When a miniature carriage is slid off its rail, something must stop each row of 2.381 mm balls from dropping out of its open raceway. Take the carriage's centre, at ball height, as datum. The ball centres run 6.25 mm out. The raceway's edges are 6.4 mm out, 1.2 mm above and below ball height. On the rail, the retainer has to lie free in a slot 1 mm high, whose floor is 4.4 mm out. The steel body ends 16.2 mm along. Beyond it, plastic caps can anchor the retainer, up to steel plates 21.2 mm along. In the caps, the balls turn about a point 8.5 mm out and sweep a radius of 3.6 mm, which must stay clear. Assemblers press the balls in past the retainer by hand. Two go into each carriage, so 400,000 a year.

A single round wire along the open side is enough. At 0.4 mm diameter and 4.75 mm out, it leaves a gap of 1.84 mm to either raceway edge, and a 2.38 mm ball cannot pass. It sits 0.11 mm off the balls and 0.15 mm off the slot's floor.

To let a ball in, the wire has to move by what the gap lacks, 2.38 - 1.84 = 0.54 mm. Over its 41.8 mm span the stiffness is 48EI/L³ = 0.16 N/mm, so this takes just under 0.1 N with free ends, and about 0.35 N if the caps grip them. Stainless spring steel returns straight.

Both ends turn outward, pass behind the ball turns and bend back by 30 degrees for 1.4 mm, which hooks them into the caps. All bends lie in one plane, with a 0.6 mm inside radius, for a wire former. The wire is 42.2 mm over its ends, 0.1 mm short of each plate, so that it is not pinched and bowed.

The part in CadQuery (millimetres):

```python
"""Retainer wire."""

from math import cos, radians, sin
import cadquery as cq

BODY_L = 32.4
CAP_T = 5
WIRE_D, WIRE_Y, WIRE_R = 0.4, 4.75, 0.8
HOOK_Y, HOOK_L, HOOK_ANGLE = 9.7, 1.4, 30  # its ends hook into the caps
WIRE_PLAY = 0.1  # to the steel plate at each end, so that the plates don't pinch and bow it


def hook_points(x, y):
    """Corners of a wire's end that comes along y and turns outward at x."""
    angle = radians(HOOK_ANGLE)
    return [(x, y), (x, HOOK_Y), (x - HOOK_L * sin(angle), HOOK_Y + HOOK_L * cos(angle))]


WIRE_END = hook_points(BODY_L / 2 + CAP_T - WIRE_PLAY - WIRE_D / 2, WIRE_Y)
WIRE_CORNERS = [(-x, y) for x, y in reversed(WIRE_END)] + WIRE_END

path = cq.Wire.makePolygon([cq.Vector(x, y, 0) for x, y in WIRE_CORNERS]).fillet(WIRE_R)

wire = (
    cq.Workplane(cq.Plane(origin=path.startPoint(), normal=path.tangentAt(0)))
    .circle(WIRE_D / 2)
    .sweep(path)
)

result = wire
```
